- Purpose: the fixed end stop under a vertical slide, for when its limit switch fails.
- Datum: the top face of a cast iron ledge, 30 mm thick, on which the stop stands. The ledge is tapped M10 right through for it.
- At the lowest permitted position the slide's underside is 100 mm above that face. The sheet cover round the ledge ends 5 mm lower, under the slide.
- A bought rubber buffer meets the slide. It is 20 mm across and 15 mm high, with an M6 stud 10 mm long.
- The slide arrives at up to 12.5 mm/s, and its drive can press with 14 kN.
- The stop must come off from above, with simple tools.
- Behind covers, but oil and some abrasive mist get in.
- 30 a year.

The post is 100 mm high, so that its steel rim stops the slide at the lowest permitted position. The buffer stands in a recess 13 mm deep in its top, and the slide meets the 2 mm that stand out before it meets the rim. The recess is 24 mm across, for the rubber swells to about 21.5 mm when it is squeezed to 13 mm.

I make the post 35 mm across. The slide's underside ends 10 mm behind the post's axis, so only about 300 mm² of the rim meets it.

The post is turned from bright 304 bar, which needs no coating in the mist. Below the shoulder is an M10 thread, 16 mm long with its relief. The undercut lets the shoulder sit flat on the ledge, so the thrust goes through the shoulder and not the thread. The floor of the recess is tapped M6, 14 mm deep, for the buffer's stud, and a thumb on the rubber turns it in.

A 6.6 mm cross hole, 30 mm up, takes a rod to tighten the post. It leaves about 730 mm². At 14 kN that gives 19 MPa on average and 34 MPa at the front, where the slide presses. The rim bears about 47 MPa. Both are well inside what 304 bears.

The rubber does not bear it. 14 kN on its 314 mm² is 45 MPa, which squashes it by well over half its 15 mm, so on a plain post of 85 mm the slide runs on past its lowest position and onto the cover 5 mm below. That is why the steel rim takes the thrust, and the rubber only softens the touch. Grit that cakes in the recess can take the give out of the rubber, but then the slide only stops up to 2 mm sooner.

The model, in FreeCAD:

```python
"""Feed stop."""

import FreeCAD as App
import Part
from FreeCAD import Vector

X = Vector(1, 0, 0)
Y = Vector(0, 1, 0)
Z = Vector(0, 0, 1)
DRILL_POINT = 0.3  # of the diameter, at 118 degrees
STROKE = 220
SADDLE_Z = (1720, 2027)
LEDGE_Z = (1370, 1400)
TOMMY_HOLE = 6.6


def revolved(profile):
    """Revolves corners given as (diameter, z) about the z axis."""
    points = [Vector(d / 2, 0, z) for d, z in profile]
    face = Part.Face(Part.makePolygon(points + points[:1]))
    return face.revolve(Vector(0, 0, 0), Z, 360)


def blind_thread(d, depth, pitch):
    """A tapped hole along z; the core hole goes three pitches deeper and ends in the drill's point."""
    core, floor = d - pitch, depth + 3 * pitch
    return revolved([(0, 0), (d, 0), (d, depth), (core, depth), (core, floor), (0, floor + DRILL_POINT * core)])


BUFFER_H = 15
BUFFER_OUT = 2  # of its recess, so that the slide meets rubber before steel
POST_D, RECESS_D = 35, 24

height = SADDLE_Z[0] - STROKE - LEDGE_Z[1]  # the rim stops the slide
seat = height + BUFFER_OUT - BUFFER_H
lead, edge = 1, 0.5
stop = revolved([
    (0, -16), (10 - 2 * lead, -16), (10, -16 + lead),
    (10, -3), (7.7, -3), (7.7, 0),  # groove
    (POST_D - 2 * edge, 0), (POST_D, edge),
    (POST_D, height - lead), (POST_D - 2 * lead, height),
    (RECESS_D, height), (RECESS_D, seat), (0, seat),  # recess for the buffer
])

thread = blind_thread(6, 14, 1)
thread.Placement = App.Placement(Vector(0, 0, seat), App.Rotation(X, 180))
tommy_hole = Part.makeCylinder(TOMMY_HOLE / 2, POST_D + 2, Vector(0, -POST_D / 2 - 1, 30), Y)

result = stop.cut(thread).cut(tommy_hole)
Part.show(result)
```
